Four plugs enter a controller along its board; this part receives them and holds their 34 pins. Datum: middle of the mouth, level with the board's top; y inwards, z up.

- Plugs: two rows, z 5 and 7.54, pitch 2.54; 4, 5, 6 and 2 columns centred at x -28.21, -8.98, 12.79 and 30.75. Room for each: 10.5 high from z 1.8, 12 deep, 4.27 beyond the outer pin centres. Latches catch on top at y 6.5. No plug may enter a wrong bay or upside down; grooves will follow your coding.
- Pins: 0.64 thick, pressed in from behind, barbs 1.1 high, shoulders stopping at y 14.5, tails down at y 17 and 19.54.
- Board: 1.6 thick, starts at y 5; 2.5 holes at (±30, 10), 2.9 × 8 screws from below at (±43.6, 10).
- Housing wall: y 0 to 2.5, opening 77.4 wide, z -0.6 to 14.7.

75 N along y; 85 °C; UL 94 V-0; 30,000 a year.

All four bays and all 34 pin holes run along y, so a single slide in an injection mould forms them. PBT-GF30 V0 meets the flame rating and the heat.

Ribs 1.2 mm high on the bay floors do the coding: one, two, two and one, at different places. With the different bay widths they stop any other plug, and an upturned one meets them with its plain side.

The pin holes are 0.74 × 0.9 mm. They clear the 0.64 mm blade and grip only the 1.1 mm barbs. A comb behind, with 0.74 mm slots, keeps the tails on their grid as the board goes on. One slot serves both tails of a column.

Two ears with 7 mm bosses take the screws, whose clamping holds the plug's force. Two 2.3 mm pegs place the part and back the screws up after 0.1 mm of play. A rim 2 mm proud stands just inside the housing wall and covers the 0.6 mm gap round the body. Windows of 5 × 3 mm catch the latches.

The model, in CadQuery:

```python
"""Signal header."""

import math
import cadquery as cq

WALL = 2.5
RIB = 1.4
ROOT_R = 0.7
DRAFT, FINE_DRAFT = 1, 0.6
PLAY = 0.25
HEADER_PLAY = 0.6  # round the signal header, which the board places
POST_D = 6.5
PILOT_D = 2.5
TIP = 0.6
PEG_D = 2.3
PEG_L = 4
EAR_H = 7
PITCH, PIN, COLUMNS = 2.54, 0.64, (4, 5, 6, 2)
BAY_SIDE, BAY_H, BAY_DEEP, SHROUD, BACK = 3, 10.5, 12, 1.8, 2.5
LATCH_WINDOW, LATCH_Y, CODE = (5, 3), 6.5, 1.2
CODES = ((0,), (-2.5, 2.5), (-4, 4), (-5,))  # ribs, from each bay's middle: they stop any other plug at the mouth
RIM_OUT, EAR, EAR_OUT, EAR_Y, SIGNAL_PEG_PITCH = 2, (12, 8), 5.5, 10, 60
ROW_Z = 5
TAIL_Y = 17
COMB_Z, COMB_L, PIN_PLAY = 1, 6.3, 0.05
TOOTH_W = 1.1
BITE = 0.2
BAY_W = [n * PITCH + 2 * BAY_SIDE for n in COLUMNS]
SIGNAL_W, SIGNAL_L, SIGNAL_H = sum(BAY_W) + (len(COLUMNS) + 1) * SHROUD, BAY_DEEP + BACK, BAY_H + 2 * SHROUD
BAY_X = [sum(BAY_W[:i]) + (i + 1) * SHROUD + (w - SIGNAL_W) / 2 for i, w in enumerate(BAY_W)]
BAY_PINS = [[x + (k - (n - 1) / 2) * PITCH for k in range(n)] for x, n in zip(BAY_X, COLUMNS)]
PIN_X = sum(BAY_PINS, [])
RIM_Y = WALL + HEADER_PLAY
EARS = [(side * (SIGNAL_W / 2 + EAR_OUT), EAR_Y) for side in (-1, 1)]
SIGNAL_PEGS = [(side * SIGNAL_PEG_PITCH / 2, EAR_Y) for side in (-1, 1)]


def signal_bays():
    """The room for the plugs, each with its coding ribs, and the pins' holes behind it, which clear the blades and grip only the barbs."""
    bays = (
        cq.Workplane("XZ", origin=(0, BAY_DEEP, 0))
        .pushPoints([(x, ROW_Z + row * PITCH) for x in PIN_X for row in (0, 1)])
        .rect(PIN + 2 * PIN_PLAY, TOOTH_W - BITE)
        .extrude(-BACK)
    )
    # The ribs are drawn at the bay's end, where the draft makes them widest
    grow = BAY_DEEP * math.tan(math.radians(FINE_DRAFT))
    for x, wide, ribs in zip(BAY_X, BAY_W, CODES):
        bay = (
            cq.Workplane("ZX", origin=(x, 0, SHROUD + BAY_H / 2))
            .rect(BAY_H, wide)
            .extrude(BAY_DEEP, taper=FINE_DRAFT)
        )
        coding = (
            cq.Workplane("XZ", origin=(x, BAY_DEEP, SHROUD))
            .pushPoints([(rib, 0) for rib in ribs])
            .rect(CODE + 2 * grow, 2 * (CODE + grow))
            .extrude(BAY_DEEP, taper=FINE_DRAFT)
        )
        bays = bays.union(bay.cut(coding))
    return bays


def solder_room():
    """The room under the signal header's comb."""
    front, back = SIGNAL_L - PLAY, SIGNAL_L + 2 * COMB_L
    return (
        cq.Workplane("YZ")
        .polyline([
            (front - COMB_Z * math.tan(math.radians(DRAFT)), 0),
            (back, 0),
            (back, COMB_Z),
            (front, COMB_Z),
        ])
        .close()
        .extrude(SIGNAL_W / 2 + RIM_OUT, both=True)
    )


bays, room = signal_bays(), solder_room()
header = (
    cq.Workplane("XY")
    .center(0, SIGNAL_L / 2)
    .rect(SIGNAL_W, SIGNAL_L)
    .extrude(SIGNAL_H, taper=FINE_DRAFT)
)

# Rim that covers the gap round the header from inside
rim = cq.Workplane("XY", origin=(0, RIM_Y + RIB / 2, 0))
rim_top = rim.rect(SIGNAL_W + 2 * RIM_OUT, RIB).extrude(SIGNAL_H + RIM_OUT, taper=FINE_DRAFT)
rim_foot = (
    cq.Workplane("XY", origin=(0, RIM_Y + RIB / 2, 0))
    .rect(SIGNAL_W + 2 * RIM_OUT, RIB)
    .extrude(-RIM_OUT)
)
header = header.union(rim_top).union(rim_foot)

# Ears that take the plugs' force, screwed to the board from below before the pins are soldered
ears = cq.Workplane("XY").pushPoints(EARS).rect(*EAR).extrude(SHROUD).edges("|Z").fillet(ROOT_R)
posts = cq.Workplane("XY").pushPoints(EARS).circle(POST_D / 2).extrude(EAR_H, taper=DRAFT)
pilots = cq.Workplane("XY").pushPoints(EARS).circle(PILOT_D / 2).extrude(2 * EAR_H)
header = header.union(ears).union(posts).cut(pilots)

# Comb that keeps the tails on their grid, and pegs
comb = (
    cq.Workplane("XY", origin=(0, SIGNAL_L - PLAY + (COMB_L + PLAY) / 2, COMB_Z))
    .rect(SIGNAL_W - 2 * SHROUD, COMB_L + PLAY)
    .extrude(RIB)
)
slots = (
    cq.Workplane("XY", origin=(0, 0, COMB_Z))
    .pushPoints([(x, TAIL_Y - PIN / 2 - PIN_PLAY + COMB_L / 2) for x in PIN_X])
    .rect(PIN + 2 * PIN_PLAY, COMB_L)
    .extrude(RIB)
)
mouths = (
    cq.Workplane("XY", origin=(0, 0, COMB_Z))
    .pushPoints([(x, SIGNAL_L + COMB_L) for x in PIN_X])
    .polygon(4, 2 * (PIN + PLAY))
    .extrude(RIB)
)
pegs = cq.Workplane("XY").pushPoints(SIGNAL_PEGS).circle(PEG_D / 2).extrude(-PEG_L)
header = (
    header.union(comb.cut(slots).cut(mouths))
    .cut(room)
    .union(pegs)
    .faces("<Z")
    .edges()
    .chamfer(TIP / 2)
)

windows = (
    cq.Workplane("XY", origin=(0, 0, SIGNAL_H))
    .pushPoints([(x, LATCH_Y) for x in BAY_X])
    .box(*LATCH_WINDOW, 3 * SHROUD)
)
result = header.cut(bays).cut(windows)
```
